These sheets make up the 50 mm stator stack of a six-pole servo motor. About the shaft axis, the rotor is 60 mm across and runs at up to 4000 rpm, which is 200 Hz in the iron, with 0.8 T in the gap. Nine coils of 65 turns of 0.8 mm wire, each spanning 60 degrees, lie in lined slots, one side to a slot, and go in from the bore.

Outside, the stack is shrunk into an aluminium bore of 100 with 0.1 of interference, and bonded with epoxy that is cured at 160 °C. A groove in the bore, 4.4 wide and 1.8 deep, sets its angle. The stacking fixture has three 3 mm bars at the rim. Peak torque is 13 Nm. The motors need 300,000 sheets a year, and the price is tight.

Nine coils have 18 sides, so there are 18 slots. At 300,000 a year a progressive die is the obvious way, in M400-50A. Sheet of 0.5 mm makes the stack from 100 pieces; 0.35 would lose less at 200 Hz but takes 143.

The bore is 61, for a running gap of 0.5. One slot pitch there is 10.6 mm, and its 0.8 T has to go down one tooth. At 5.2 wide, with parallel flanks, the tooth stays near 1.6 T. Behind the slots 7 mm of yoke remain.

Each slot has about 88 mm² for 33 mm² of copper, so liner, closure and the gaps between wires find room. Its mouth is 2.4 wide, which lets the wires in a few at a time. The slot's bottom corners are rounded by 2 for the liner.

Outside it measures 100.1. From 20 to 160 °C the aluminium outgrows the steel by 0.16, so the shrink alone would let go near 107 °C. The epoxy sets in the 0.06 of play at 160 °C, and the joint is under pressure at any lower heat. A lug 4 wide and 1.2 high drops into the groove, and three round notches take the fixture's bars.

The model, in build123d:

```python
"""Stator sheet."""

from math import cos, radians, tan
from build123d import *

DRAFT = 1  # lean's default angle, in degrees; not used for this sheet
SHEET_T = 0.5
STATOR_D, STATOR_BORE, SHRINK = 100, 61, 0.1
STATOR_LUG = (4, 1.2)
LUG_ANGLE = 320
SLOTS, TOOTH_W, SLOT_MOUTH, SLOT_R = 18, 5.2, 2.4, 2
TIP_TOP, SLOT_TOP, SLOT_FLOOR = 31.3, 32.3, 43
STACK_NOTCH_D, STACK_NOTCHES, NOTCH_ANGLE = 3, 3, 40  # for the stacking fixture
FIRST_COIL = 50


def lean(length, angle=DRAFT):
    return length * tan(radians(angle))


def section(*points):
    """A face with its corners at (r, z), standing in the XZ plane; a third number rounds that corner."""
    with BuildSketch() as half:
        with BuildLine():
            Polyline([p[:2] for p in points], close=True)
        make_face()
        for r, z, radius in (p for p in points if len(p) == 3):
            fillet(half.vertices().sort_by_distance((r, z, 0))[0], radius)
    return Plane.XZ * half.sketch


def slot_side(x, inset=0.0):
    """Half a slot's width at x from the axis, between teeth with parallel flanks."""
    return lean(x, 180 / SLOTS) - (TOOTH_W / 2 + inset) / cos(radians(180 / SLOTS))


def slot_outline():
    """One slot, on the x axis: (x, y), or (x, y, radius)."""
    side = [(STATOR_BORE / 2 - 1, SLOT_MOUTH / 2), (TIP_TOP, SLOT_MOUTH / 2), (SLOT_TOP, slot_side(SLOT_TOP)), (SLOT_FLOOR, slot_side(SLOT_FLOOR), SLOT_R)]
    return [(x, -y, *r) for x, y, *r in side] + side[::-1]


def flat(*points):
    return Plane.XZ.to_local_coords(section(*points))


def stator_outline():
    with BuildSketch() as outline:
        Circle((STATOR_D + SHRINK) / 2)
        with PolarLocations(STATOR_D / 2, 1, LUG_ANGLE):
            RectangleRounded(2 * STATOR_LUG[1], STATOR_LUG[0], 0.5)
    return outline.sketch


slot = flat(*slot_outline())
with BuildPart() as sheet:
    with BuildSketch():
        add(stator_outline())
        Circle(STATOR_BORE / 2, mode=Mode.SUBTRACT)
        with PolarLocations(0, SLOTS, FIRST_COIL):
            add(slot, mode=Mode.SUBTRACT)
        with PolarLocations(STATOR_D / 2, STACK_NOTCHES, NOTCH_ANGLE):
            Circle(STACK_NOTCH_D / 2, mode=Mode.SUBTRACT)
    extrude(amount=SHEET_T)

result = sheet.part
```
